This seat carries the free end of a lift's crankshaft, and also holds the crank's end stops and limit switches. Datum: the shaft axis, x ahead, y up, seen from the crank.

- Base plate: 42 mm below. M8 threads at x ±57; 6 mm dowels at x ±20, standing 8 mm proud, their pitch true to about 0.1 mm.
- Bearing: 37 mm outside, 9 mm wide, with a flange on the side away from the crank. Load about 1.5 kN.
- Stop pins, 12 × 30 mm, ground 0.04 mm oversize for a press fit: at (23.4, −24.7) and (−16.2, 29.9), reaching 14 mm toward the crank. Either may take 2.7 kN, 10 mm off the seat's face.
- Switches M8 × 1: at (33.9, −2.9) and (7.7, 33.1).

The crank passes 2 mm from the seat. It must go back in the same place after a repair. Indoors, 300 a year.

The stop pins decide the thickness. Each takes 2.7 kN at 10 mm from the face, or 18 mm from mid-thickness. In a 16 mm plate that gives 14 MPa of direct pressure and about 95 MPa from the tilting moment at the hole's edge. 6061-T6 stands this, so a 16 mm block milled from aluminium is enough, with no casting pattern to pay for.

The body is 88 mm wide and reaches 44 mm above the axis, which leaves 6 mm of metal outside the nearest switch thread. The foot is 134 mm long and 12 mm high, with 9 mm holes for the M8 screws.

The bore is 36.97 mm, a press fit for the bearing. In the sole, one dowel enters a 6.02 mm hole and places the seat. The other enters a slot, 7 × 6.04 mm, which only keeps it square. The slot accepts 0.48 mm of pitch error each way; two round holes would jam.

The model, in CadQuery:

```python
"""Support seat. The crank lies on its +z side."""

from math import acos, asin, atan2, cos, degrees, hypot, radians, sin, sqrt
import cadquery as cq

SIDES = (1, -1)  # left and right
CLEAR = {3: 3.4, 4: 4.5, 5: 5.5, 6: 6.6, 8: 9}  # ISO 273, medium
LEAD_IN = 0.5
BEARING_PRESS = 0.03
BASE_Z = 20
BASE_T = 8
DECK = BASE_Z + BASE_T
PIVOT_Z = 70
BEARING_D = 37
BEARING_SEAT = BEARING_D - BEARING_PRESS  # P7, in aluminium
SEAT_FOOT = 12
DOWEL_L = 16
DOWEL_SLIP = 6.02
SEAT_DOWEL = 20
SEAT_DOWEL_DEPTH = DOWEL_L - BASE_T + 1
STROKE = 60
LINK = 100
TOGGLE_X = 100
LOWER_Z = 128
UPPER_Z = 243
CRANK_X = 240
CRANK_Z = 70
CRANK_R = 34
CRANK_HUB = 20
CRANK_EYE = 15
ROD_L = 150
STAND_T = 16
STAND_BOLT = 57
STOP_PIN = 12
DOWEL_SLOT = (7, 6.04)
AHEAD = (1, 0, 0)
LEFT = (0, 1, 0)


def knee(lift):
    """The front knee of the folding links, (x, z), at a height of the lift."""
    rise = (UPPER_Z + lift - LOWER_Z) / 2
    return TOGGLE_X + sqrt(LINK**2 - rise**2), LOWER_Z + rise


def crank_angle(lift):
    """The crank's angle above +x at a height of the lift."""
    x, z = knee(lift)
    span = hypot(x - CRANK_X, z - CRANK_Z)
    return degrees(atan2(z - CRANK_Z, x - CRANK_X) - acos((span**2 + CRANK_R**2 - ROD_L**2) / (2 * span * CRANK_R)))


def polar(radius, angle):
    return radius * cos(radians(angle)), radius * sin(radians(angle))


CRANK_LOW, CRANK_HIGH = crank_angle(0), crank_angle(STROKE)
WEB_LEAN = degrees(asin((CRANK_HUB - CRANK_EYE) / CRANK_R))
STOP_LEAD = degrees(asin((CRANK_HUB + STOP_PIN / 2 + 0.05) / CRANK_R)) - WEB_LEAN
STOP_PINS = [polar(CRANK_R, CRANK_LOW - STOP_LEAD), polar(CRANK_R, CRANK_HIGH + STOP_LEAD)]
LIMITS = [polar(CRANK_R, CRANK_LOW), polar(CRANK_R, CRANK_HIGH)]


def pillow(half, top, foot, radius, thickness):
    """A seat's blank about its bore, with a dowel hole and a dowel slot in its sole; y is up."""
    floor = DECK - PIVOT_Z
    ledge = floor + SEAT_FOOT
    right = [(foot, floor), (foot, ledge), (half, ledge), (half, top)]
    left = [(-x, y) for x, y in reversed(right)]
    inner_corners = cq.selectors.BoxSelector((-half - 1, ledge - 1, -1), (half + 1, ledge + 1, 1))
    slot_mouth = cq.selectors.BoxSelector((-SEAT_DOWEL - 5, floor - 0.1, -5), (-SEAT_DOWEL + 5, floor + 0.1, 5))
    return (
        cq.Workplane("XY")
        .polyline(right + left)
        .close()
        .extrude(thickness / 2, both=True)
        .edges(inner_corners)
        .fillet(5.5)
        .edges("|Z")
        .edges(">Y")
        .fillet(radius)
        .copyWorkplane(cq.Workplane("XZ", origin=(0, floor, 0)))
        .pushPoints([(SEAT_DOWEL, 0)])
        .cskHole(DOWEL_SLIP, DOWEL_SLIP + 2 * LEAD_IN, 90, SEAT_DOWEL_DEPTH)
        .pushPoints([(-SEAT_DOWEL, 0)])
        .slot2D(*DOWEL_SLOT)
        .cutBlind(-SEAT_DOWEL_DEPTH)
        .edges(slot_mouth)
        .chamfer(LEAD_IN)
    )


SEAT_TOP = cq.Plane((0, DECK + SEAT_FOOT - PIVOT_Z, 0), AHEAD, LEFT)
REAR = cq.Plane((0, 0, -STAND_T / 2), AHEAD, (0, 0, -1))

result = (
    pillow(44, 44, STAND_BOLT + 10, 8, STAND_T)
    .copyWorkplane(cq.Workplane(REAR))
    .pushPoints([(0, 0)])
    .cskHole(BEARING_SEAT, BEARING_SEAT + 2 * LEAD_IN, 90, STAND_T)
    .copyWorkplane(cq.Workplane("XY", origin=(0, 0, STAND_T / 2)))
    .pushPoints(STOP_PINS)
    .hole(STOP_PIN, STAND_T)
    .pushPoints(LIMITS)
    .hole(8, STAND_T)  # M8 x 1
    .copyWorkplane(cq.Workplane(SEAT_TOP))
    .pushPoints([(s * STAND_BOLT, 0) for s in SIDES])
    .hole(CLEAR[8], SEAT_FOOT)
)
```
